- Left lower-leg frame of an exoskeleton, knee to ankle; 1 a year.
- Datum: x from the body's middle; (y back, z up) from the knee axis.
- Knee drive: face x 210, spigot Ø98, twelve M4 on Ø108, 6 mm dowels on Ø108 at −150° ± 5.5°; a lead leaves downward.
- Ankle hinge (0, −385): two taper bearings 40 × 13.25, with seals between x 191 and 229; encoder cap, three M2.5 on Ø47.
- Ankle drive: bush Ø10 × 12 at (−28, −131), x 217–229; body Ø54 runs toward (−55, −383). Thrust 3,300 N.
- Controllers: plane x 218, M3 at y 20, z −120/−184/−200/−264.
- Shin bracket: plane x 186, M5 at y 10/30, z −130/−200.
- Cover: plane x 195.7, M3 at (−32, −96), (−9, −96), (−7, −300). Clip: M4 at (−20, −61), x 229.
- Load: 1,100 N upward, on a line from x 45 at the knee to x 110 at the ankle; ankle torque 182 N m.

Knee ring, drive eye and hinge seats must keep their places to each other, so they are cut in one piece from a 7075 block.

The ankle drive fills the front, so the load runs down a beam behind it, 36 mm wide and 32 mm deep. Pockets from outside leave 4 mm walls and a 3 mm floor; the controllers screw to the solid bridges between them.

Under the knee the beam has to reach the ring, which lies further out. The neck there keeps a 14 mm rear wall in line with the beam, a 5 mm front wall and a 4 mm floor. The load passes 157 mm inboard of it: 173 N m on 1,540 mm³ is 112 MPa. The ankle's torque adds about 19 MPa.

The hinge seats are bored from both sides against a Ø35 shoulder between them. The inner side's steps are milled first, then the block is turned for the pockets.

CAD program (CadQuery, mm):

```python
"""Left shank bone."""

import math
import cadquery as cq

SHANK = 385
KNEE_X = 180  # inner face of the knee drive
LEFT, RIGHT = 1, -1
PITCH = {2: 0.4, 2.5: 0.45, 3: 0.5, 4: 0.7, 5: 0.8, 6: 1, 8: 1.25}
CLEAR = {2: 2.4, 2.5: 2.9, 3: 3.4, 4: 4.5, 5: 5.5, 6: 6.6, 8: 9}
DOWEL_D = 6
PLAY = 0.01  # added to the radius of a spigot's seat
TIGHT = 0.01  # off the radius of a seat for a bearing or bush
BOLT_R = 54
BONE_SCREWS = 12
HOUSING_R = 49
MOUNT_R = 58.5
BONE_RING_Z = (30, 49)  # ring and neck of the lower link
LEAD_SLOT = (6.5, 56)  # right through that ring, so that it passes over the read head's lead: width, reach
STOP_AT = {LEFT: -150, RIGHT: -30}
STOP_PIN_HALF = 5.5
EYE_R = 11
EYE_W = 12
EYE_SEAT_R = 5 - TIGHT
TAPER_OD = 40  # outside diameter
TAPER_T = 13.25  # width in all, back to back
HINGE_SEAT_R = TAPER_OD / 2 - TIGHT
HINGE_SHOULDER_R = 17.5
HINGE_SEAL_T = 0.3
HINGE_CAP_R = 27
HINGE_CAP_BOLT_R = 23.5
SERVO_SCREW = 32
SHANK_CLIP = (-20, -61)
SHIN_Z = -130
DRIVE_X = 223  # plane of the ankle drive
ANKLE_PIVOT = (-28, -131)
BEAM_X, BEAM_Y = 186, (2, 38)
HUB_X = (192, 229)
SHANK_SERVO_X, SHANK_SERVO_Z, SHANK_FLOOR = 218, (-152, -232), 3
SHANK_POCKETS = [(-178, -142), (-258, -206), (-318, -270)]
NECK_WALLS = (5, 14)  # in front of and behind the pocket under the knee; the rear one carries the beam into the ring
SHANK_COVER_SCREWS = [(-32, -96), (-9, -96), (-7, -300)]
POST_SCREWS = [(10, SHIN_Z), (30, SHIN_Z)]
POST_DROP = 70
LEVER_X = (181, 191)
COVER_WALL = 2.2
COVER_EDGE = 22.2  # where a cover starts on its drive
SHANK_STEP = [(KNEE_X + COVER_EDGE, -68), (193.5, -80)]


def polar(radius, degrees):
    return radius * math.cos(math.radians(degrees)), radius * math.sin(math.radians(degrees))


def circle_of(radius, count, start=None):
    """A bolt circle; without a start, it straddles the axes."""
    return [polar(radius, (180 / count if start is None else start) + 360 * k / count) for k in range(count)]


def moved(spots, du, dv):
    return [(u + du, v + dv) for u, v in spots]


def side_plane(x):
    """Seen from the outer side: u is y, v is z."""
    return cq.Workplane("YZ", origin=(x, 0, 0))


def slab(points, span):
    """A plate between two values of x, with corners (u, v), or (u, v, radius) where they are rounded."""
    body = side_plane(span[0]).polyline([p[:2] for p in points]).close().extrude(span[1] - span[0])
    for u, v, radius in (p for p in points if len(p) > 2 and p[2]):
        corner = cq.selectors.NearestToPointSelector((sum(span) / 2, u, v))
        body = body.edges("|X").edges(corner).fillet(radius)
    return body


def disc(radius, at, span):
    return side_plane(span[0]).pushPoints([at]).circle(radius).extrude(span[1] - span[0])


def panel(u, v, radius=0):
    """A rectangle between two values of u and two of v."""
    return [(u[0], v[0], radius), (u[1], v[0], radius), (u[1], v[1], radius), (u[0], v[1], radius)]


def blended(radius, *plates):
    """Plates joined into one, with the cutter's radius in every inside corner."""
    body = plates[0]
    for plate in plates[1:]:
        body = body.union(plate)
    solid = body.solids().val()

    def inside(edge):
        around = [polar(0.2, a + 1) for a in range(0, 360, 10)]
        return sum(solid.isInside(edge.Center() + cq.Vector(0, *p)) for p in around) > 18

    return body.edges("|X").filter(inside).fillet(radius)


def drilled(body, x, spots, *steps, into=-1):
    """Holes from the plane at x, inwards or (into=1) outwards; a step is (diameter, depth)."""
    for diameter, depth in steps:
        body = body.cut(side_plane(x).pushPoints(spots).circle(diameter / 2).extrude(into * depth))
    return body


def tapped(body, x, spots, size, depth, into=-1):
    """Blind threads, drilled three pitches deeper."""
    core = round(size - PITCH[size] + 0.001, 2 if size < 3 else 1)
    return drilled(body, x, spots, (size, depth), (core, depth + 3 * PITCH[size]), into=into)


def bored(body, x, spot, radius, depth, lead_in=0.5, into=-1):
    """A seat with a lead-in."""
    cone = cq.Solid.makeCone(radius + lead_in, radius, lead_in, cq.Vector(x, *spot), cq.Vector(into, 0, 0))
    return drilled(body, x, [spot], (2 * radius, depth), into=into).cut(cq.Workplane(obj=cone))


STOP_PINS = {side: [polar(BOLT_R, at + k * STOP_PIN_HALF) for k in (-1, 1)] for side, at in STOP_AT.items()}
HINGE_DEPTH = HINGE_SEAL_T + TAPER_T
HINGE_CAP_SCREWS = circle_of(HINGE_CAP_BOLT_R, 3, -90)


def bone_ring(body, x, stop_pins):
    """Cuts the seat for a drive's gear housing."""
    inner, outer = (x + z for z in BONE_RING_Z)
    thick, (wide, reach) = outer - inner, LEAD_SLOT
    body = bored(body, inner, (0, 0), HOUSING_R + PLAY, thick, into=1)
    body = body.cut(slab(panel((-wide / 2, wide / 2), (-reach, 0), 3), (inner, outer)))
    body = drilled(body, outer, circle_of(BOLT_R, BONE_SCREWS), (CLEAR[4], thick))
    return drilled(body, outer, stop_pins, (DOWEL_D + 0.02, thick))


SHANK_SERVO_Y = sum(BEAM_Y) / 2
SHANK_SERVO_SCREWS = [(SHANK_SERVO_Y, z + k * SERVO_SCREW) for z in SHANK_SERVO_Z for k in (-1, 1)]
SHANK_WALL_X = SHANK_STEP[1][0] + COVER_WALL
HEAD_Z = (-108, -84)
ANKLE_BEND_Z = -325

ring_x = KNEE_X + BONE_RING_Z[0]
front = ANKLE_PIVOT[0] - EYE_R
hinge = (0, -SHANK)
outer = HUB_X[1]

beam = [
    (BEAM_Y[0], HEAD_Z[1], 4),
    (BEAM_Y[0], ANKLE_BEND_Z, 30),
    (-14, -SHANK),
    (20, -SHANK),
    (BEAM_Y[1], ANKLE_BEND_Z, 30),
    (BEAM_Y[1], HEAD_Z[1], 4),
]
head = [
    (front, HEAD_Z[1], 4),
    (front, HEAD_Z[0], 4),
    (BEAM_Y[0] + 8, HEAD_Z[0]),
    (BEAM_Y[0] + 8, HEAD_Z[1]),
]
tab = [(BEAM_Y[0] + 5, -284), (-13, -294, 4), (-13, -306, 4), (BEAM_Y[0] + 5, -316)]
neck = panel((front, BEAM_Y[1]), (HEAD_Z[0], 0))
eye = [
    (front, HEAD_Z[1]),
    (front, ANKLE_PIVOT[1] - EYE_R, EYE_R - 0.5),
    (front + 2 * EYE_R, ANKLE_PIVOT[1] - EYE_R, EYE_R - 0.5),
    (front + 2 * EYE_R, HEAD_Z[1]),
]

# the steps of the inner side, from the strip that shows to the ring
span = (BEAM_X, HUB_X[0])
strip = slab(beam, span).intersect(slab(panel((-70, 70), (-SHANK + HINGE_CAP_R + 4, 0)), span))

span = (HUB_X[0], SHANK_WALL_X)
wall = blended(7, slab(beam, span), disc(HINGE_CAP_R, hinge, span))

span = (SHANK_WALL_X, ring_x)
middle = blended(7, slab(beam, span), disc(HINGE_CAP_R, hinge, span), slab(head, span), slab(tab, span))

span = (ring_x, outer)
whole = blended(
    7,
    disc(MOUNT_R, (0, 0), span),
    slab(neck, span),
    slab(eye, span),
    slab(beam, span),
    slab(tab, span),
    disc(HINGE_CAP_R, hinge, span),
)
bone = whole.union(middle).union(wall).union(strip)

# the eye of the ankle drive
bone = bone.cut(slab(panel((-70, front + 2 * EYE_R + 9), (-150, HEAD_Z[0])), (BEAM_X, DRIVE_X - EYE_W / 2)))
# the outer side is lower under the servo controllers
bone = bone.cut(slab(panel((-15, 70), (-SHANK + 32, HEAD_Z[0] - 4)), (SHANK_SERVO_X, outer)))

bone = bone_ring(bone, KNEE_X, STOP_PINS[LEFT])
for along in SHANK_POCKETS:
    pocket = panel((BEAM_Y[0] + 4, BEAM_Y[1] - 4), along, 7)
    bone = bone.cut(slab(pocket, (BEAM_X + SHANK_FLOOR, SHANK_SERVO_X)))
neck_pocket = panel((front + NECK_WALLS[0], BEAM_Y[1] - NECK_WALLS[1]), (HEAD_Z[0] + 5, -66), 7)
bone = bone.cut(slab(neck_pocket, (ring_x + 4, outer)))

bone = bored(bone, outer, ANKLE_PIVOT, EYE_SEAT_R, EYE_W, 0.3)
bone = bored(bone, outer, hinge, HINGE_SEAT_R, HINGE_DEPTH)
bone = bored(bone, HUB_X[0], hinge, HINGE_SEAT_R, LEVER_X[1] + HINGE_DEPTH - HUB_X[0], into=1)
bone = drilled(bone, outer, [hinge], (2 * HINGE_SHOULDER_R, 40))
bone = tapped(bone, outer, moved(HINGE_CAP_SCREWS, 0, -SHANK), 2.5, 7)
bone = tapped(bone, SHANK_SERVO_X, SHANK_SERVO_SCREWS, 3, 8)
bone = tapped(bone, outer, [SHANK_CLIP], 4, 10)
bone = tapped(bone, SHANK_WALL_X, SHANK_COVER_SCREWS, 3, 8, into=1)
bone = tapped(bone, BEAM_X, POST_SCREWS + moved(POST_SCREWS, 0, -POST_DROP), 5, 12, into=1)

result = bone
```
